A rubber-like toothed track runs round each end of a pool robot's brush roller. This part stops it from wandering inward on to the brush, and it turns with the roller at about 56 rpm.

Distances are along the roller from its middle; radii are from its axis.
- Roller tube: 50 mm outside diameter.
- Brush: ends at 153 mm, sleeve radius 27.5 mm.
- Toothed end cap: starts at 161.5 mm.
- Track: from 162 to 185 mm; its band lies between radii 32.7 and 35.3 mm, with lugs outside that.
- Frame: nearest wall 39 mm from the axis.
- Side push from the track: up to 15 N, when the robot is dragged sideways on the deck.
- Chlorinated water with sand in it.
- 80,000 a year, and it must come off when the brush end is serviced.

The track rubs on this ring under water, so I choose acetal, which slides well and takes up little water. At 80,000 a year it is moulded.

The ring does two jobs in the 8.5 mm between brush and cap. A flange 2.5 mm thick faces the track. Its radius of 36 mm stands 0.7 mm above the band, enough to stop the edge, and still clears the frame by 3 mm. A neck 6 mm long reaches from the flange to the brush, so the ring is held endwise between brush and cap and needs no fastener.

The bore is 0.1 to 0.2 mm larger in radius than the tube, so it slides on by hand. With a single flange and an open bore, the mould parts at the flange without slides.

The model, in build123d:

```python
"""Roller collar."""

import math
from build123d import *

THIN = 2.5
PITCH = 6.9
TRACK_Y = 162
PULLEY_TEETH, CAP_TEETH = 24, 31
PULLEY_R, CAP_R = (n * PITCH / math.tau for n in (PULLEY_TEETH, CAP_TEETH))
DRUM_Y = TRACK_Y - 0.5
TUBE_D = 50
BRUSH_Y = 153


def outline(corners, plane=Plane.XY, grow=0.0):
    """A sketch through corners (u, v, radius), grown outward on all sides."""
    spots = [Vector(c[0], c[1]) for c in corners]
    hand = math.copysign(1, sum(a.cross(b).Z for a, b in zip(spots, spots[1:] + spots[:1])))
    runs = []
    for k, spot in enumerate(spots):
        come, go = (spot - spots[k - 1]).normalized(), (spots[(k + 1) % len(spots)] - spot).normalized()
        turn = math.atan2(come.cross(go).Z, come.dot(go))
        left = Vector(-come.Y - go.Y, come.X + go.X).normalized()
        spot -= left * (hand * grow / math.cos(turn / 2))
        if len(corners[k]) > 2 and corners[k][2]:
            radius = max(corners[k][2] + grow * hand * math.copysign(1, turn), 0.4)
            back = radius * abs(math.tan(turn / 2))
            runs.append([spot - come * back, spot + left * math.copysign(radius / math.cos(turn / 2) - radius, turn), spot + go * back])
        else:
            runs.append([spot])
    edges = []
    for run, following in zip(runs, runs[1:] + runs[:1]):
        edges += [Edge.make_three_point_arc(*run)] if len(run) > 1 else []
        edges.append(Edge.make_line(run[-1], following[0]))
    return plane * Face(Wire(edges))


def turned(corners, plane=Plane.XY, mode=Mode.ADD):
    """The profile (radius, height) revolved about the plane's normal."""
    return revolve(plane * outline(corners, Plane.XZ), Axis(plane.origin, plane.z_dir), mode=mode)


bore = TUBE_D / 2
with BuildPart() as collar:
    turned([(bore + 0.1, BRUSH_Y), (bore + 2.2, BRUSH_Y), (bore + 2.4, DRUM_Y - THIN), (CAP_R + 2, DRUM_Y - THIN), (CAP_R + 2, DRUM_Y), (bore + 0.2, DRUM_Y)])

result = collar.part
```
